Front fairing for the hub of a small underwater thruster. Measure z aft from the motor mount's front face.

- It sits on the weed guard's hub: 42 mm across, front face at z −14, with an open 21 mm bore. The motor's 5 mm shaft turns in that bore and ends at z −12, with 0.2 mm of play forward.
- The same screws should hold fairing and guard: M3 × 25, through holes 15 mm either side of the shaft, into 4 mm long inserts that start at z 0.
- A 6 mm motor lead runs along the shaft's direction, 12.5 mm above it, past the guard and on forward. The lead has a fixed plug at its far end, and the fairing must come off without cutting it.
- The skeg's rear edge is at z −45.
- Water flows in at low speed, with weed. No load beyond that.
- 20 a year, always under water.

The lead can't be threaded out, so the fairing has to drop away from it. A 6.6 mm wide notch, open at the top, runs the full length: with the screws out, the cone moves forward off its pilot and then down, and the lead stays where it is.

The shape is half an ellipsoid, 42 mm across to meet the guard's hub and 27 mm long. It ends 4 mm short of the skeg and leads weed outward. Weed can still hang on the edges of the notch and of the two counterbores, so those are the places to clean. A 1.2 mm high pilot of 20.6 mm centres it in the guard's bore. It can't be much higher: the turning shaft ends 0.8 mm behind it, or 0.6 mm with the play taken up.

The screw length sets the seats. Heads at z −20 put the tips at z 5, right through the inserts. The counterbores therefore go deep into the nose and leave 6 mm of material under the heads.

I print it in PA12, dyed black. The notch and deep counterbores come with the print, and nothing needs machining.

The model, in CadQuery:

```python
"""Nose cone."""

import cadquery as cq

PORT, STARBOARD = 1, -1
SIDES = (PORT, STARBOARD)
CLEAR = {2.5: 2.9, 3: 3.4, 4: 4.5, 6: 6.6, 8: 8.5}  # clearance holes
HUB_R = 21
GUARD_L = 14
NOSE_L = 27
NOSE_SEAT = 20
NOSE_SCREW_R = 15
LEAD_R = 12.5
LEAD_HOLE = 6.6
PENETRATOR_FLANGE = (20, 3)
GUARD_BORE = PENETRATOR_FLANGE[0] + 1  # the weed guard passes over a 20 mm flange on the motor's lead

cone = (
    cq.Workplane("XZ")
    .moveTo(0, -GUARD_L)
    .lineTo(0, -GUARD_L - NOSE_L)
    .ellipseArc(HUB_R, NOSE_L, 270, 360)
    .close()
    .revolve(360, (0, 0, 0), (0, 1, 0))
)

# pilot in the guard
pilot = cq.Workplane("XY", origin=(0, 0, -GUARD_L)).circle(GUARD_BORE / 2 - 0.2).extrude(1.2)
cone = cone.union(pilot)

tip = cq.Plane(origin=(0, 0, -GUARD_L - NOSE_L), xDir=(1, 0, 0), normal=(0, 0, -1))
cone = (
    cone.copyWorkplane(cq.Workplane(tip))
    .pushPoints([(0, s * NOSE_SCREW_R) for s in SIDES])
    .cboreHole(CLEAR[3], 2 * 3.1, GUARD_L + NOSE_L - NOSE_SEAT)
)

# notch for the motor's lead, open upward
notch = (
    cq.Workplane("XY")
    .center(HUB_R, 0)
    .slot2D(2 * (HUB_R - LEAD_R) + LEAD_HOLE, LEAD_HOLE)
    .extrude(-GUARD_L - NOSE_L)
)

result = cone.cut(notch)
```
